- This plate closes the top of a toy excavator's chassis and carries the turning cab.
- Datum: slew axis; x to the rear, y sideways.
- Track plates: 3 mm thick, inner faces at y = ±51.5.
- Cross members: 3 mm thick, centred at x = ±67, each with two upright tabs 10 mm long at y = ±35.
- Slew bearing: a loose bush of 41 mm diameter and 3 mm height in the plate, with a 46 mm washer on each face.
- Four loose stops, each with an upright tab 19 mm long in y and 4 mm thick, centred at x = ±47, y = ±37.5.
- Two racks slide along the underside, near the track plates.
- Tilting moment from the arm: 0.72 N m.
- Room: 100 mm ahead of the axis, 85 mm behind.
- 500 a year, used indoors.

The bearing comes first. The bush must float but not drop out, so its hole is 41.3 mm, and the 46 mm washers overlap the edge by 2.3 mm all round. The moment puts 0.72 N m / 46 mm = 16 N on each washer's rim, which 3 mm MDF carries easily between cross members 134 mm apart. That thickness also matches the bush.

A laser cuts all openings in one setting, so the bearing hole and the stop slots keep their places relative to each other.

Two 20 mm tabs a side, at x = ±45, enter the track plates. The cross members' slots are 10.15 mm long, with 0.15 mm for glue. The stops are loose, so theirs are 19.2 x 4.2 mm. The underside is otherwise unbroken where the racks slide. At the front, the two corners run on to x = −89.

The part in build123d (millimetres):

```python
"""Deck."""

from collections import namedtuple
from math import asin, atan2, cos, degrees, hypot, radians, sin
from build123d import *

T = 3                       # MDF sheet, to be set to each batch's thickness; glued slots are as wide
POM_T = 4
GLUE_GAP = 0.15             # a glued slot is so much longer than its tab, for the cyanoacrylate
SLIP = 0.2                  # a slot that takes a loose stop is so much longer and wider
TAB = 10
LEAD_IN = 0.4               # on tabs
SIDES = (-1, 1)             # left, right
TRACK_SPAN = 145
TRACK_RINGS = 6
CHASSIS_Y = TRACK_SPAN / 2 - (TRACK_RINGS + 1) * T
DECK_X = 75
DECK_WING = 14
DECK_TAB_X, DECK_TAB = 45, 20
MEMBER_X = 67
MEMBER_TAB_Y = 35
BUSH_D = 41
BUSH_PLAY = 0.3
STOP_X, STOP_TAB_Y, STOP_TAB = 47, 37.5, 19
Eye = namedtuple("Eye", "x y r")


def turned(point, angle, origin=(0, 0)):
    """The point, turned anticlockwise and then moved to origin."""
    c, s = cos(radians(angle)), sin(radians(angle))
    return origin[0] + point[0] * c - point[1] * s, origin[1] + point[0] * s + point[1] * c


def heading(a, b):
    return degrees(atan2(b[1] - a[1], b[0] - a[0]))


def distance(a, b):
    return hypot(b[0] - a[0], b[1] - a[1])


def tangent(a, b):
    """The straight edge from one corner or eye to the next, going anticlockwise."""
    ra, rb = (n.r if isinstance(n, Eye) else 0 for n in (a, b))
    angle = heading(a, b) - degrees(asin((rb - ra) / distance(a, b)))
    return turned((0, -ra), angle, a), turned((0, -rb), angle, b)


def outline(*nodes):
    """A face, anticlockwise round corners (x, y), rounded corners (x, y, radius) and eyes."""
    edges = [tangent(a, b) for a, b in zip(nodes, nodes[1:] + nodes[:1])]
    with BuildSketch() as sketch:
        with BuildLine():
            for node, before, after in zip(nodes, edges[-1:] + edges, edges):
                Line(*after)
                if isinstance(node, Eye):
                    TangentArc(before[1], after[0], tangent=Vector(before[1]) - Vector(before[0]))
        make_face()
        for node in nodes:
            if len(node) == 3 and not isinstance(node, Eye):
                fillet(sketch.vertices().sort_by_distance(node[:2])[0], node[2])
    return sketch.sketch


def tabs(points, length=TAB, angle=0, width=T):
    """Each stands out of the face, and has a lead-in at its tip."""
    centre = faces()[0].center()
    with BuildSketch(mode=Mode.PRIVATE) as tab:
        Rectangle(length, width)
        chamfer(tab.vertices().group_by(Axis.Y)[-1], LEAD_IN)
    for x, y in points:
        inward = turned((centre.X - x, centre.Y - y), -angle)[1] > 0
        with Locations((x, y)):
            add(tab.sketch, rotation=angle + 180 * inward)


def slots(points, length=TAB, angle=0, width=T):
    with Locations(*points):
        Rectangle(length, width, rotation=angle, mode=Mode.SUBTRACT)


def mortises(points, length=TAB, angle=0, width=T):
    """For glued tabs of that length."""
    slots(points, length + GLUE_GAP, angle, width)


def holes(points, d):
    with Locations(*points):
        Circle(d / 2, mode=Mode.SUBTRACT)


wing = -DECK_X - DECK_WING
with BuildPart() as part:
    with BuildSketch():
        add(outline((wing, -CHASSIS_Y), (DECK_X, -CHASSIS_Y), (DECK_X, CHASSIS_Y), (wing, CHASSIS_Y),
                    (-DECK_X, CHASSIS_Y - DECK_WING), (-DECK_X, DECK_WING - CHASSIS_Y)))
        tabs([(e * DECK_TAB_X, s * (CHASSIS_Y + T / 2)) for e in SIDES for s in SIDES], DECK_TAB)
        mortises([(e * MEMBER_X, s * MEMBER_TAB_Y) for e in SIDES for s in SIDES], angle=90)
        slots([(e * STOP_X, s * STOP_TAB_Y) for e in SIDES for s in SIDES], STOP_TAB + SLIP, 90, POM_T + SLIP)
        holes([(0, 0)], BUSH_D + BUSH_PLAY)
    extrude(amount=T)

result = part.part
```
